The last belt in a robot's forearm ends on this pulley, at the wrist. The belt is 3GT, 4 mm wide, with teeth 1.14 high, and the drive is 1:1 from a motor pulley with 20 grooves. That pulley keeps the belt from wandering inward, but not outward.

The shaft's end is 7.98 mm in diameter, with a flat 0.5 deep. From a shim to its tip it offers 5.5 mm, and a cover lies 1.8 mm further out. Screw heads stand round the shaft, outside Ø42. Peak torque is 0.48 N m at 6,000 rpm, in both directions. The place is dry and indoors. Each robot has one: 1,500 a year.

Length is scarce, so the width comes first: 4.5 mm of teeth for the 4 mm belt, and a 1 mm flange on the outer side only, where the belt needs it. Together they fill the 5.5 mm of shaft and leave the cover its 1.8 mm.

Twenty grooves give a body of 18.3 mm and a flange of 22.3, well inside the screw heads. It is turned from 6061-T6, to keep the inertia low.

The bore is a plain 8 mm. One M2.5 set screw bears on the shaft's flat, where the peak torque asks for 0.48 / 0.0035 = 137 N, and a second grips a quarter turn on. Both sit in the bottoms of grooves, so that short screws stay clear of the belt.

CAD program (CadQuery, mm):

```python
"""J6 pulley, drawn with its outer side down: the flange lies below z = 0, and the face at z = 4.5 goes against the shim."""

import math
import cadquery as cq

BELT_PITCH = 3
CORD_LINE = 0.38
PULLEY_FLANGE = 1
NARROW_TEETH = 4.5

teeth, hole, wide, screw = 20, 8, NARROW_TEETH, 2.5
GROOVE, GROOVE_MOUTH = (2, 0.2), (3, -1)  # the groove for a belt's tooth, and its flared mouth: diameter, and depth of the centre under the tips
r = round(teeth * BELT_PITCH / 2 / math.pi - CORD_LINE, 2)

pulley_profile = [(hole / 2 + 0.3, -PULLEY_FLANGE), (r + 2, -PULLEY_FLANGE), (r + 2, 0), (r, 0), (r, wide), (hole / 2 + 0.3, wide),
                  (hole / 2, wide - 0.3), (hole / 2, 0.3 - PULLEY_FLANGE)]


def pulley_screws():
    """Both lie in tooth grooves."""
    tapped = (cq.Workplane("YZ", origin=(hole / 2 - 0.5, 0, wide / 2))
              .circle(screw / 2).extrude(r - hole / 2 + 0.5))
    return [tapped.rotate((0, 0, 0), (0, 0, 1), 360 * groove / teeth) for groove in (0, teeth // 4)]


wheel = cq.Workplane("XZ").polyline(pulley_profile).close().revolve(360, (0, 0), (0, 1))
for diameter, sunk in (GROOVE, GROOVE_MOUTH):
    wheel = wheel.cut(cq.Workplane("XY").polarArray(r - sunk, 0, 360, teeth).circle(diameter / 2).extrude(wide))
for tapped_hole in pulley_screws():
    wheel = wheel.cut(tapped_hole)

result = wheel
```
